- Carries one side of a ship's davit tower where it leans in and out on its base. Two per davit, 8 a year.
- Measured from the joint's middle: two fixed plates, each 19 mm thick, have their inner faces at ±130 mm. The tower's boss turns between them on two bushes 60 mm long, centred at ±92 mm.
- The bores follow the pin's diameter, and the plates can be worked beside them.
- Worst load: 530 kN across the pin, from a ram at full pressure plus the hanging load.
- The tower turns slowly through 83°. The pin must stay still in the plates and must not clamp them together.
- Salt spray. It has to go in and come out from one side.

Each plate takes 265 kN, and its centre lies 48 mm outside the nearest bush's centre. That bends the pin with 12.7 kN·m. At 80 mm diameter the stress is 253 MPa. At 60 mm it would be about 600, so I stay at 80 and use quenched and tempered 42CrMo4, which leaves a good margin.

It is turned from bar in two set-ups, 0.08 mm under size to run in the bushes. A 140 mm head, 12 mm thick, stops it on one side. A 13.5 mm hole in the head, 56 mm off centre, takes an M12 bolt into the plate, so the pin cannot turn.

The other end is tapped M20, 40 mm deep, for a keeper disc. The shank is 298.7 mm long against 298.1 over the plates. The keeper therefore tightens on the pin and leaves the plates 0.6 mm of freedom.

42CrMo4 rusts in salt spray. The head and the end faces are painted, and the bare shank is greased all over before it goes in. A nipple in the middle of the boss feeds fresh grease between the bushes.

CAD program (build123d, mm):

```python
"""Pivot pin, along z: its keeper end is at z = 0, its head at the top, and the joint's middle at z = 149.65."""

import math
from functools import cache
from build123d import *

T6 = 6.35
T10 = 9.53
T16 = 15.88
T19 = 19.05
COARSE = {3: 0.5, 4: 0.7, 6: 1, 8: 1.25, 10: 1.5, 12: 1.75, 16: 2, 20: 2.5, 24: 3}
CLEAR = {3: 3.2, 4: 4.5, 6: 6.6, 8: 9, 10: 11, 12: 13.5, 16: 17.5, 20: 22, 24: 26}
RUN = 0.08  # a running fit, taken off the shaft
PIN_D = 80
BUSH_LIP = 1.5
CLEVIS_GAP = 82
COLUMN_W = 170
PEDESTAL_GAP = 260
SHIM_PLAY = 0.5
HINGE_ROOM = BUSH_LIP + T6 + SHIM_PLAY  # at each side of a main hinge
JIB_GAP = COLUMN_W + 2 * HINGE_ROOM
SHEAVE_GAP = 56
SHEAVE_PIN_D = 50
PINS = {"Clevis pin": (PIN_D, CLEVIS_GAP + 2 * T19, "Large keeper", 20),
        "Ram pin": (PIN_D, COLUMN_W, "Large keeper", 20), "Jib pin": (PIN_D, JIB_GAP + 2 * (T10 + T16), "Large keeper", 20),
        "Pivot pin": (PIN_D, PEDESTAL_GAP + 2 * T19, "Large keeper", 20), "Sheave pin": (SHEAVE_PIN_D, SHEAVE_GAP + 2 * T16, "Keeper", 16), "Mast ram pin": (40, 62 + 2 * T19, "Small keeper", 12)}
PIN_FLOAT = 0.3
PIN_LOCK, PIN_HEAD_RIM, PIN_HEAD_T, LOCKED_FROM = 16, 30, 12, 50  # from that diameter on, an M12 bolt through its head keeps a pin from turning
BELOW = (Align.CENTER, Align.CENTER, Align.MAX)


def polar(r, angle, centre=(0, 0)):
    return centre[0] + r * math.cos(math.radians(angle)), centre[1] + r * math.sin(math.radians(angle))


def heading(a, b):
    return math.degrees(math.atan2(b[1] - a[1], b[0] - a[0]))


def turn_at(a, b, c):
    return (heading(b, c) - heading(a, b) + 180) % 360 - 180


def corner(a, b, c):
    """Start, middle and end of the arc that rounds the corner b = (u, v, radius)."""
    turn, r = turn_at(a, b, c), b[2] if len(b) > 2 else 0
    back = r * math.tan(math.radians(abs(turn) / 2))
    inward = heading(a, b) + turn / 2 + math.copysign(90, turn)
    return polar(-back, heading(a, b), b), polar(math.hypot(r, back) - r, inward, b), polar(back, heading(b, c), b)


def edges_of(points, closed=False):
    """Lines through points (u, v), with an arc at each (u, v, radius)."""
    n = len(points)
    arcs = [corner(points[k - 1], p, points[(k + 1) % n]) if closed or 0 < k < n - 1 else (p[:2],) * 3 for k, p in enumerate(points)]
    edges = []
    for k, arc in enumerate(arcs):
        if math.dist(arc[0], arc[2]) > 1e-4:
            edges.append(Edge.make_three_point_arc(*arc))
        if (closed or k < n - 1) and math.dist(arc[2], arcs[(k + 1) % n][0]) > 1e-4:
            edges.append(Edge.make_line(arc[2], arcs[(k + 1) % n][0]))
    return edges


def pierced(rim, plane, holes, windows):
    inner = [Wire.make_circle(d / 2, Plane((u, v, 0))) for u, v, d in holes] + [Wire(edges_of(w, True)) for w in windows]
    face = Face(rim, inner)
    return (face if face.normal_at().Z > 0 else -face).moved(plane.location)


def outline(points, plane=Plane.XY, holes=(), windows=()):
    """A sketch with round holes (u, v, diameter) and windows."""
    return pierced(Wire(edges_of(points, True)), plane, holes, windows)


def broken(points):
    """A turned contour (radius, z), with a chamfer at each (radius, z, size); it starts and ends on a face."""
    out = []
    for k, p in enumerate(points):
        ends = (points[k - 1] if k else None, points[k + 1] if k < len(points) - 1 else None)
        if len(p) < 3:
            out.append(p)
            continue
        for other in ends:
            out.append(polar(abs(p[2]), heading(p, other), p) if other else (p[0] - p[2], p[1]))
    return out


def turn(outside, inside=()):
    """Revolves a piece about z; both contours rise in z. A chamfer at the mouth of a bore is negative."""
    core = broken(inside) or [(0, outside[0][1]), (0, outside[-1][1])]
    revolve(outline(broken(outside) + core[::-1], Plane.XZ), Axis.Z)


def drill(places, d, depth):
    """Holes along -z of each place; they start a little above it, for curved faces."""
    with Locations(*[at * Pos(0, 0, 3) for at in places]):
        Cylinder(d / 2, depth + 3, align=BELOW, mode=Mode.SUBTRACT)


def tap(places, d, depth):
    """Blind tapped holes: the thread at its major diameter, the tap drill three pitches on, and its point."""
    r, floor = round(d - COARSE[d] + 0.01, 1) / 2, depth + 3 * COARSE[d]
    tool = Solid.revolve(outline([(0, 1), (d / 2, 1), (d / 2, -depth), (r, -depth), (r, -floor), (0, -floor - 0.6 * r)], Plane.XZ), 360, Axis.Z)
    with Locations(*places):
        add(tool, mode=Mode.SUBTRACT)


def pin_contour(name):
    d, grip = PINS[name][:2]
    r, length = (d - RUN) / 2, grip + 2 * PIN_FLOAT
    head, t = (d / 2 + PIN_HEAD_RIM, PIN_HEAD_T) if d >= LOCKED_FROM else (0.6 * d, 0.15 * d)
    return [(r, 0, 1), (r, length), (head, length), (head, length + t, 1)]


def pin(name):
    """The alloy steel bar comes quenched and tempered."""
    d, _, _, bolt = PINS[name]
    with BuildPart() as p:
        turn(pin_contour(name))
        tap([Rot(180, 0, 0)], bolt, 2 * bolt)
        if d >= LOCKED_FROM:
            drill([Pos(d / 2 + PIN_LOCK, 0, pin_contour(name)[-1][1])], CLEAR[12], PIN_HEAD_T)
    return p.part


@cache
def make_pivot_pin():
    return pin("Pivot pin")


result = make_pivot_pin()
```
